This ring carries the cooling water of a vacuum pump and takes up to 300 W from its aluminium base. The water, at up to 6 bar, may touch only copper and brass.

Heights count from the pump's underside, angles from the middle between the water ports. The ring is screwed up against a flat seat at 19 mm, round a boss 62 mm across. The base has M4 threads at a radius of 51 mm, at ±35° and ±150°, for M4 × 20 screws from below. M8 threads at a radius of 55 mm, every 60° from 60° to 300°, must stay free. The base will suit your outline.

Two G 1/8 ports take fittings for 8 mm hoses. Their faces lie 60 mm from the axis, at ±11°, centred 9.5 mm up. A 2 mm brass lid will be soldered in from below; nothing may hang under the pump. Yearly need: 1,500.

No aluminium may meet the water, so the whole waterway lies in this piece. CW617N is made for hot pressing and takes solder. At 1,500 a year a die pays, and the open middle isn't cut to chips. Channel, ports and holes are milled and drilled afterwards.

The channel runs 330° round the boss at a radius of 39 mm, 7 mm wide and 13 mm high under the lid. Brass 4 mm thick separates it from the base.

The lid lies flush in a groove 10 mm wide, on a ledge of 1.5 mm at each side. Water pushes on it with 4.2 N per millimetre of channel (0.6 × 7).

The ring is 94 mm across and stays at least 3.6 mm from the M8 threads. Two 13 mm ears reach out between them for the rear screws. Screw heads sink 5 mm, so M4 × 20 grips 6 mm of the base.

The model, in CadQuery:

```python
"""Cooling ring."""

import cadquery as cq
from math import cos, hypot, radians, sin, tan

G18 = 9.73
G14 = 13.16
CORE = {2.5: 2.05, 3: 2.5, 4: 3.3, 5: 4.2, 6: 5, 8: 6.8, G18: 8.8, G14: 11.8}  # tap drills
CLEAR = {2.5: 2.9, 3: 3.4, 4: 4.5, 5: 5.5}  # clearance holes
COUNTERBORE = {3: 6, 4: 8, 5: 10}
BODY_D = 144
BASE_D = 124
COOLER_H = 19
COOLER_IN = 63
COOLER_OUT = 94
COOLER_W = 80
COOLER_SLIT = 4
WATER_ANGLE, WATER_FACE, WATER_DEPTH, WATER_THREAD = 11, 60, 19.5, 10
CHANNEL_R, CHANNEL_W, CHANNEL_H, CHANNEL_END, LID_W, LID_T = 39, 7, 15, 15, 10, 2
COOLER_BOLT_R, COOLER_BOLTS, COOLER_SINK, EAR_D = 51, (35, -35, 150, -150), 5, 13


def polar(r, angle):
    return r * cos(radians(angle)), r * sin(radians(angle))


def drilled(d, depth, tap, tap_depth):
    """The room of a blind hole with its drill point, from the water face inward along x."""
    return (
        cq.Workplane("XY")
        .polyline([
            (WATER_FACE, 0),
            (WATER_FACE, tap / 2),
            (WATER_FACE - tap_depth, tap / 2),
            (WATER_FACE - tap_depth, d / 2),
            (WATER_FACE - depth, d / 2),
            (WATER_FACE - depth - d / 2 * tan(radians(20)), 0),
        ])
        .close()
        .revolve(360, (0, 0, 0), (1, 0, 0))
        .translate((0, 0, COOLER_H / 2))
    )


def cooler_outline():
    body = (
        cq.Workplane("XY")
        .box(BODY_D, COOLER_W, COOLER_H, centered=(False, True, False))
        .intersect(cq.Workplane("XY").circle(BASE_D / 2).extrude(COOLER_H))
        .union(cq.Workplane("XY").circle(COOLER_OUT / 2).extrude(COOLER_H))
        .union(
            cq.Workplane("XY")
            .pushPoints([polar(COOLER_BOLT_R, a) for a in COOLER_BOLTS[2:]])
            .circle(EAR_D / 2)
            .extrude(COOLER_H)
        )
    )
    return (
        body.edges("|Z")
        .filter(lambda e: abs(hypot(e.Center().x, e.Center().y) - COOLER_OUT / 2) < 0.01)
        .fillet(4.5)
    )


def channel(width, depth):
    inner, outer = CHANNEL_R - width / 2, CHANNEL_R + width / 2
    return (
        cq.Workplane("XY")
        .moveTo(*polar(outer, CHANNEL_END))
        .threePointArc((-outer, 0), polar(outer, -CHANNEL_END))
        .tangentArcPoint(polar(inner, -CHANNEL_END), relative=False)
        .threePointArc((-inner, 0), polar(inner, CHANNEL_END))
        .tangentArcPoint(polar(outer, CHANNEL_END), relative=False)
        .close()
        .extrude(depth)
    )


body = (
    cooler_outline()
    .edges("|Z")
    .filter(lambda e: abs(hypot(e.Center().x, e.Center().y) - BASE_D / 2) < 0.01 and abs(e.Center().y) > 1)
    .fillet(3)
)

for side in (-1, 1):
    flat = (
        cq.Workplane("XY")
        .box(10, 40, COOLER_H, centered=(False, True, False))
        .translate((WATER_FACE, 0, 0))
        .rotate((0, 0, 0), (0, 0, 1), side * WATER_ANGLE)
    )
    body = body.cut(flat)

body = (
    body.cut(cq.Workplane("XY").circle(COOLER_IN / 2).extrude(COOLER_H))
    .cut(cq.Workplane("XY").box(BODY_D, COOLER_SLIT, COOLER_H, centered=(False, True, False)))
    .faces("<Z")
    .workplane(origin=(0, 0, 0))
    .pushPoints([polar(COOLER_BOLT_R, a) for a in COOLER_BOLTS])
    .cboreHole(CLEAR[4], COUNTERBORE[4], COOLER_SINK)
    .cut(channel(CHANNEL_W, CHANNEL_H))
    .cut(channel(LID_W, LID_T))
)

for side in (-1, 1):
    port = drilled(CORE[G18], WATER_DEPTH, G18, WATER_THREAD)
    body = body.cut(port.rotate((0, 0, 0), (0, 0, 1), side * WATER_ANGLE))

result = body
```
